On a survey boat's roof a camera head tilts between two upright sides. One side is fixed to the floor under the head; this is the other, and it comes off so that the head can go in. Positions are forward from the pan axis, and up from the floor's underside.

- Floor: 10 mm thick, from −88 to 40. Two 4.2 mm tapping screws enter its edge at (−60, 5) and (25, 5).
- Tilt axis: at (0, 108). A plastic bush, 20.04 mm across and 8 mm long, is pressed in from the head's side; its 1.8 mm flange stands in the 2 mm gap to the head. The head's hollow trunnion, 15.7 mm across, turns in it. Three leads, 8 mm across together, rise through the floor at the pan axis, pass out through this side 22 mm up, and enter the head from outside, through the trunnion.
- Head: about 0.7 kg, tilting from −20° to +90°; trailer bumps of 3 g.
- Rain and sun.
- 20 a year.

The load is tiny: 0.7 kg at 3 g is 21 N, shared by two sides. A sintered PA12 plate carries it, and at 20 a year it needs no tooling. Bare PA12 grows brittle in the sun, so I have the plate painted all over with a UV-resistant two-pack polyurethane, on a primer for nylon. The bush's hole and the seat of its flange are masked: the hole is a press fit, and only 0.2 mm is free between flange and head.

I make it 12 mm thick, so the 8 mm bush sits fully inside and the two screws keep a long grip. The bush's hole is 19.96 mm, 0.08 mm under the bush, for a press fit that nylon takes without cracking. Sintering strays by up to 0.3 mm, too much for that fit, so the hole must be sintered at 19.5 mm and then bored to 19.96 mm. It goes right through, so the leads can pass and a worn bush can be pushed out. The screw holes are 4.5 mm and clear the threads, which bite only in the floor.

The plate is 145 mm long at its foot, to cover the floor's edge and spread the screws, and 71 mm at the top, 196 mm up. Its back slants between the two. The upper corners are rounded by 30 mm, but the outer edges by only 1 mm: the screws' 8 mm heads reach down to 1 mm from the lower edge, and would overhang a rounding of 3 mm by 2 mm. The model below is the finished plate, with the bush's hole at 19.96 mm; in the file for sintering, the hole is set to 19.5 mm. Two slots, 16 mm high, cross the lower half; the lower one lets the leads out.

CAD program (build123d, mm):

```python
"""Yoke cheek. The origin is on the pan axis, 14 mm below the floor's underside; x runs forward and z up."""

from build123d import *

TILT_Z = 122
YOKE_Z = 14
YOKE_T = 12
YOKE_TOP = 210
HEAD_HALF = 46
CHEEK_SCREWS = (-60, 25)
UP = (Align.CENTER, Align.CENTER, Align.MIN)
DOWN = (Align.CENTER, Align.CENTER, Align.MAX)
Y = Vector(0, 1, 0)
Z = Vector(0, 0, 1)


def at(point, z=Z, x=None):
    """A place: its origin, and where its z and x axes point."""
    return Location(Plane(Vector(point), x_dir=x, z_dir=z))


def outline(*corners, plane=Plane.XY):
    """A polygon; a third number rounds that corner."""
    with BuildSketch(plane) as sketch:
        Polygon(*[c[:2] for c in corners], align=None)
        for u, v, radius in (c for c in corners if len(c) > 2):
            fillet(sketch.vertices().sort_by_distance((u, v, 0))[0], radius)
    return sketch.sketch


def post(d, height, *places, mode=Mode.ADD):
    """A cylinder at each place, up from it, or down if the height is negative."""
    with Locations(*places or [(0, 0, 0)]):
        Cylinder(d / 2, abs(height), align=UP if height > 0 else DOWN, mode=mode)


def pocket(d, height, *places):
    post(d, height, *places, mode=Mode.SUBTRACT)


CHEEK_IN = HEAD_HALF + 2
TILT_AXIS = at((0, 0, TILT_Z), Y, Z)


def yoke_cheek(side):
    """A side of the yoke, with its two slots."""
    face = Plane.XZ.offset(-side * (CHEEK_IN + YOKE_T / 2))
    with BuildPart() as cheek:
        extrude(outline((-100, YOKE_Z, 4), (45, YOKE_Z, 4), (45, YOKE_TOP, 30), (-26, YOKE_TOP, 30), plane=face), YOKE_T / 2, both=True)
        fillet(cheek.faces().sort_by(Axis.Y)[0 if side < 0 else -1].edges(), 1)  # the screws' heads reach to 1 from the lower edge
        with BuildSketch(face):
            for x, z, length in ((-26, 36, 64), (-16, 76, 46)):
                with Locations((x, z)):
                    SlotOverall(length, 16)
        extrude(amount=YOKE_T, both=True, mode=Mode.SUBTRACT)
    return cheek.part


with BuildPart() as cheek:
    add(yoke_cheek(1))
    pocket(19.96, YOKE_T, TILT_AXIS * Pos(0, 0, CHEEK_IN))  # for a tilt bush: sintered at 19.5, then bored, and kept free of paint
    pocket(4.5, YOKE_T, *[at((x, CHEEK_IN, YOKE_Z + 5), Y) for x in CHEEK_SCREWS])

result = cheek.part
```
